Two air paths run side by side along the floor of a cleaning robot, one from the dust bin's filter to the suction fan and one from the bin to an emptying port in the rear wall, and one piece has to form both; 100,000 are needed a year. Measured from the fan's axis at the floor (x left, y back, z up), the bin's underside is at z 28, with a filter outlet at x -30 to 14 and an emptying outlet at x 27 to 43, both at y -68 to -50, and the latter has a flap 19 x 21 mm that swings down from its front edge. The fan's 28 mm inlet faces down at z 22.5, with screw ears at (-29, -25) and (29, 25), z 26; the port's tongue enters at x 24.5 to 47.5, z 2.2 to 17.6, as far as y 43; screws come up through the floor at (-28, -33), (-28, 31) and (15.5, -33), and the fan pulls up to 25 kPa.

The floor can close both channels, so I make a trough turned upside down, standing on a foam gasket that is squeezed from 2 to 1.4 mm. It is drawn upward and needs no slides. The material is ABS.

The roof has two levels. Toward the bin it stands 25 mm above the floor, which leaves a 3 mm foam seal under the bin and lets the 21 mm flap hang right down. Under the fan it drops to 20 mm, with a 28 mm hole and 2.5 mm for the fan's seal.

If the inlet is blocked, the fan pulls 25 kPa on a roof 56 mm wide. At 2 mm thickness that bends it to about 0.025 x 56² / (2 x 2²) = 10 MPa, and perhaps twice that beside the fan's hole, which ABS stands.

Three bosses inside take the floor's screws, and two on top carry the fan.

The model, in CadQuery:

```python
"""Fan duct, drawn where it stands in the robot: the brief's datum, the fan's axis at the floor, is (-7, 113, 24) here."""

import math
import cadquery as cq

DRAFT = 0.6
WALL = 2
PILOT = 2.3
BOSS = 6.2
SMALL_PILOT = 1.7
SMALL_BOSS = 4.6
STEP_Z = 22
FILTER_X, EMPTY_X, OUTLET_Y = (-37, 7), (20, 36), (45, 63)
FLAP_LAP = 1.6
DUCT_CHANNELS = ((-41, 14.8, 40, 150, 3), (17, 41, 40, 180, 3))
DUCT_FOOT, DUCT_TOP, GASKET_Z, DUCT_SCREWS = STEP_Z + WALL + 1.4, 44, 49, [(-35, 80), (-35, 144), (8.5, 80)]
FAN_AT = (-7, 113)
FAN_EARS = [(-36, 88), (22, 138)]


def tan(angle):
    return math.tan(math.radians(angle))


def outline(corners, level, inset=0):
    """A wire through corners (x, y, radius), counterclockwise, drawn in by the inset."""
    spots = [cq.Vector(x, y, level) for x, y, _ in corners]
    bends = []
    for k, at in enumerate(spots):
        a, b = (at - spots[k - 1]).normalized(), (spots[(k + 1) % len(spots)] - at).normalized()
        turn = math.atan2(a.cross(b).z, a.dot(b))
        out = cq.Vector(a.y + b.y, -a.x - b.x, 0).normalized()
        at = at - out * (inset / math.cos(turn / 2))
        radius = corners[k][2] - inset if corners[k][2] else 0
        leg = radius * math.tan(turn / 2)
        middle = at - out * (radius * (1 / math.cos(turn / 2) - 1))
        bends.append((at - a * leg, middle, at + b * leg) if radius else (at,))
    edges = []
    for k, bend in enumerate(bends):
        edges.append(cq.Edge.makeLine(bends[k - 1][-1], bend[0]))
        if len(bend) > 1:
            edges.append(cq.Edge.makeThreePointArc(*bend))
    return cq.Wire.assembleEdges(edges)


def prism(corners, a, b):
    """The outline, from level a up to level b, narrowing by the draft."""
    wires = [outline(corners, a), outline(corners, b, (b - a) * tan(DRAFT))]
    return cq.Workplane(obj=cq.Solid.makeLoft(wires, True))


def side(g):
    """The duct's side view, grown by g at the top."""
    return (
        cq.Workplane("YZ")
        .polyline([(30, 10), (180, 10), (180, DUCT_TOP + g), (73 + g, DUCT_TOP + g), (71 + g, GASKET_Z + g), (30, GASKET_Z + g)])
        .close()
        .extrude(50, both=True)
    )


def cones(spots, r0, r1, a, b):
    """Upright cones, with radius r0 at level a and r1 at level b."""
    cone = cq.Solid.makeCone(r0, r1, b - a)
    return cq.Workplane("XY", origin=(0, 0, a)).pushPoints(spots).eachpoint(lambda loc: cone.moved(loc), True)


def rods(spots, d, a, b):
    return cq.Workplane("XY", origin=(0, 0, a)).pushPoints(spots).circle(d / 2).extrude(b - a)


def outlet(xs, ys, room=0):
    """An opening through the top wall, with rounded corners."""
    return (
        cq.Workplane("XY", origin=(sum(xs) / 2, sum(ys) / 2, GASKET_Z - WALL))
        .box(xs[1] - xs[0] + 2 * room, ys[1] - ys[0] + 2 * room, WALL, centered=(True, True, False))
        .edges("|Z")
        .fillet(3)
    )


def make_fan_duct():
    """Two channels on the floor: from the filter to the fan, and from the bin to the emptying port."""
    z = STEP_Z + WALL
    duct = prism(
        [(-43, 38, 5), (43, 38, 5), (43, 159.8, 2), (15, 164.8, 2), (12, 152, 0), (-43, 152, 5)], DUCT_FOOT, 60
    ).intersect(side(0))
    for x0, x1, y0, y1, r in DUCT_CHANNELS:
        channel = prism([(x0, y0, r), (x1, y0, r), (x1, y1, r), (x0, y1, r)], z, 60)
        duct = duct.cut(channel.intersect(side(-WALL)))

    # Bosses, widening towards the top wall
    foot = DUCT_TOP - 1
    duct = duct.union(cones(DUCT_SCREWS, BOSS / 2, BOSS / 2 + (foot - z) * tan(DRAFT), z, foot))
    duct = duct.union(cones(FAN_EARS, SMALL_BOSS / 2 + 7 * tan(DRAFT), SMALL_BOSS / 2, foot, DUCT_TOP + 6))

    # To the fan, and to the emptying port
    room = FLAP_LAP + 0.8
    duct = duct.cut(outlet(FILTER_X, OUTLET_Y)).cut(outlet(EMPTY_X, OUTLET_Y, room))
    duct = duct.cut(rods([FAN_AT], 28, DUCT_TOP - WALL, DUCT_TOP))

    # Deep holes, with draft for their core pins
    mouth = PILOT / 2 + 0.03
    duct = duct.cut(cones(DUCT_SCREWS, mouth, mouth - 17 * tan(DRAFT), z, z + 17))
    return duct.cut(rods(FAN_EARS, SMALL_PILOT, DUCT_TOP + 0.5, DUCT_TOP + 6))


result = make_fan_duct()
```
